Behind the gas-filled X-ray head of a pipe crawler, one plate passes the pushing force from the coupling hook to the head. All places are (across, up) from the head's axis. The plate rests over four M5 stand-offs at (±34, ±46). The hook's back is 28 mm wide and 6 mm thick, with clearance holes for M6 at (0, 22) and (0, -49).

Between the stand-offs, three fittings come through the same plane and must stay readable or reachable: a gauge of 39 mm diameter at (44, 0), a fill valve needing 15 mm at (-38, 27) and a 32 mm cable plug at (-46, -19). The push or pull is 620 N, in line with (0, -36), and the nose, 675 mm ahead, can get a 50 N sideways shove. The surroundings are damp; 60 a year.

The fittings leave only a strip down the middle free, so the plate becomes an I: a 28 mm web, as wide as the hook, between two crossbars of 84 x 16 mm on the stand-offs. The web clears the gauge by about 10 mm, and the crossbars clear valve and plug by about 3 mm.

The shove is the harder load. It tips the hook about its edge, 14 mm from the screws, so each takes 50 x 675 / 28 = 1.2 kN. Even if one end of the web takes all the twist, 33,750 / (0.27 x 28 x 8²) is only 70 MPa in 8 mm S355. The thickness also holds the threads: the hook screws go straight into tapped M6 holes, because nuts behind would foul the head.

Stand-off holes of 6 mm let the plate shift by half a millimetre each way. The outline is laser-cut with 3 mm corners, and zinc plating protects the plain steel.

The part in build123d (millimetres):

```python
"""Head plate."""

from build123d import *

SIDES = (-1, 1)
CLEAR = {3: 3.4, 4: 4.5, 5: 5.5, 6: 6.6, 8: 9}
HOOK_SCREW_Z = (-49, 22)
COVER_POSTS = [(s * 34, t * 46) for s in SIDES for t in SIDES]
PLATE_T, PLATE_BAR, PLATE_WEB = 8, (84, 16), 28

rise = COVER_POSTS[-1][1]
with BuildPart() as plate:
    with BuildSketch() as outline:
        Rectangle(PLATE_WEB, 2 * rise)
        with Locations((0, -rise), (0, rise)):
            Rectangle(*PLATE_BAR)
        fillet(outline.vertices(), 3)
        with Locations(*COVER_POSTS):
            Circle(CLEAR[5] / 2 + 0.25, mode=Mode.SUBTRACT)
        with Locations(*[(0, z) for z in HOOK_SCREW_Z]):
            Circle(3, mode=Mode.SUBTRACT)  # M6
    extrude(amount=PLATE_T)

result = plate.part
```
